- A pad for the front of the pelvis, worn under the belt of a walking exoskeleton by someone without feeling there.
- Datum: the middle of the hip axis. The wearer is 300 mm across the hips.
- The belt is 38 mm webbing on the pad's outer side. Its centre line is 57 mm above the datum at the hips, and drops to 1 mm below it across the front, where its inner face is 102.5 mm ahead.
- At each hip, webbing clamps with screw heads stand inward to 166 mm from the middle. They lie from 14 mm ahead of the datum to 24 mm behind, at heights of 45 to 69 mm. The wearer must not touch them.
- The belt takes up to 300 N forward; the pad only spreads it.
- The pad is sewn only to the belt's right part, which is clamped at the right hip and ends 88 mm left of the middle, so that both swing open together.
- The shoulder strap, also 38 mm webbing and 1.5 mm thick, is sewn to the pad's inner face at the right hip. It starts 8 mm behind the datum and 50 mm above it, and rises forward.
- Two a year.

The pad is one horseshoe from hip to hip, so no edge or seam lies against the front of the body. It is padded fabric, 5 mm thick, cut in the flat with sealed edges.

It is 50 mm tall against the belt's 38, so that the webbing's edges don't reach the skin. On the pad's inner face the shoulder strap breaks this rule: its cut end and its edges lie against the right hip. The strap's designer is therefore asked to move it to the outer face, under the belt, before the two are sewn together. It is to start 30 mm ahead of the datum and 52 mm above it. At its slope of 35° the rearmost corner of its end is then 19 mm ahead, 5 mm clear of the clamp, and at least 27 mm of its length lies on the pad for the seam. The pad's shape suits this as it is: pad and belt stand over 2.5 mm apart there, and the strap takes 1.5 mm. The pad's sides lie at heights of 35 to 85 mm and its front at −22 to 28 mm. The drop happens in the two corners, of 70 mm radius, so the pad follows the belt without a fold.

The sides run back to 50 mm behind the datum, 26 mm past the clamps. Their outer faces are 164.5 mm from the middle, which clears the screw heads by almost 2 mm, and 319 mm is left between them for the hips. The corners of both ends are rounded to 15 mm.

CAD program (build123d, mm):

```python
"""Belt pad. Its ends cover the sling clamps."""

import math
from itertools import accumulate
from types import SimpleNamespace
from build123d import *

def tan(angle):
    return math.tan(math.radians(angle))


PLATE_X = 176
WEB_T = 1.5
PAD_T = 5
SLING_X = PLATE_X - PAD_T - PAD_T / 2
BELT_X, BELT_Y = SLING_X - PAD_T - WEB_T, -100
BELT_BACK = 50
BELT_R = 70


def horseshoe(x, y_ends, y_middle, radius):
    return [(x, y_ends, 0), (x, y_middle, radius), (-x, y_middle, radius), (-x, y_ends, 0)]


def strip(path, t, plane=Plane.XY, lay=0):
    """The middle surface of a band: its path in a plane, its thickness, and how far it lies to the left of the path."""
    return SimpleNamespace(path=path, t=t, plane=plane, lay=lay)


BELT_PAD = strip(horseshoe(BELT_X, BELT_BACK, BELT_Y, BELT_R), PAD_T)


def legs(path, lay=0, closed=False):
    """A path with rounded corners as its straights and bends: (start, heading, length, turn in degrees)."""
    points = [Vector(x, y) for x, y, _ in path]
    radii = [r for _, _, r in path]
    if closed:
        way = (points[0] - points[-1]).normalized()
        start = points[-1] + way * radii[-1] * tan(way.get_angle(points[-1] - points[-2]) / 2)
        points, radii = [start, *points, start + way * 1e-7], [0, *radii, 0]
    found, here = [], points[0]
    for k in range(1, len(points)):
        way = (points[k] - points[k - 1]).normalized()
        onward = (points[k + 1] - points[k]).normalized() if k + 1 < len(points) else way
        turn = math.degrees(math.atan2(way.cross(onward).Z, way.dot(onward)))
        back, left = radii[k] * tan(abs(turn) / 2), Vector(-way.Y, way.X) * lay
        run = (points[k] - here).dot(way) - back
        if run > 1e-6:
            found.append((here + left, way, run, 0))
        if back:
            arc = radii[k] * math.radians(abs(turn)) - lay * math.radians(turn)
            if run <= 1e-6 and found and found[-1][3]:
                found[-1] = (*found[-1][:2], found[-1][2] + arc, found[-1][3] + turn)
            else:
                found.append((points[k] - way * back + left, way, arc, turn))
        here = points[k] + onward * back
    return found


def along(leg, share):
    """The point and the heading at a share of a straight or bend."""
    start, way, length, turn = leg
    if not turn:
        return start + way * length * share, way
    inward = Vector(-way.Y, way.X) * length / math.radians(turn)
    return start + inward - inward.rotate(Axis.Z, turn * share), way.rotate(Axis.Z, turn * share)


def drape(band, edges, ease=False):
    """A band of even thickness. edges: its two rims (low, high) at numbered ends of its straights and bends; -1 is the last."""
    parts = legs(band.path, band.lay)
    marks = [0, *accumulate(leg[2] for leg in parts)]
    knots = sorted((marks[k], rims) for k, rims in edges.items())

    def rims_at(s):
        for (s0, first), (s1, second) in zip(knots, knots[1:]):
            if s <= s1:
                share = max(s - s0, 0) / (s1 - s0)
                share = share * share * (3 - 2 * share) if ease else share
                return [a + (b - a) * share for a, b in zip(first, second)]
        return knots[-1][1]

    def section(leg, s, share):
        (point, way), (low, high) = along(leg, share), rims_at(s + leg[2] * share)
        half = Vector(-way.Y, way.X) * band.t / 2
        corners = [point - half + Vector(0, 0, low), point + half + Vector(0, 0, low), point + half + Vector(0, 0, high), point - half + Vector(0, 0, high)]
        return Face(Wire.make_polygon([band.plane.from_local_coords(corner) for corner in corners]))

    with BuildPart() as part:
        for leg, s in zip(parts, marks):
            start, way, length, turn = leg
            if not turn:
                loft([section(leg, s, 0), section(leg, s, 1)], ruled=True)
            elif math.dist(rims_at(s), rims_at(s + length)) < 1e-6:
                centre = band.plane.from_local_coords(start + Vector(-way.Y, way.X) * length / math.radians(turn))
                revolve(section(leg, s, 0), Axis(centre, band.plane.z_dir * math.copysign(1, turn)), abs(turn))
            else:
                loft([section(leg, s, k / 8) for k in range(9)])
    return part.part


def padded(band, edges, radius, ease=False):
    """A pad with the four corners of its ends rounded."""
    parts = legs(band.path, band.lay)
    ends = [along(parts[0], 0)[0], along(parts[-1], 1)[0]]
    with BuildPart() as part:
        add(drape(band, edges, ease))
        flat = lambda edge: Vector(*tuple(band.plane.to_local_coords(edge.center()))[:2])
        fillet([edge for edge in part.edges() if any((flat(edge) - end).length < 1e-3 for end in ends)], radius)
    return part.part


side, front = (35, 85), (-22, 28)

result = padded(BELT_PAD, {1: side, 2: front, 3: front, 4: side}, 15, ease=True)
```
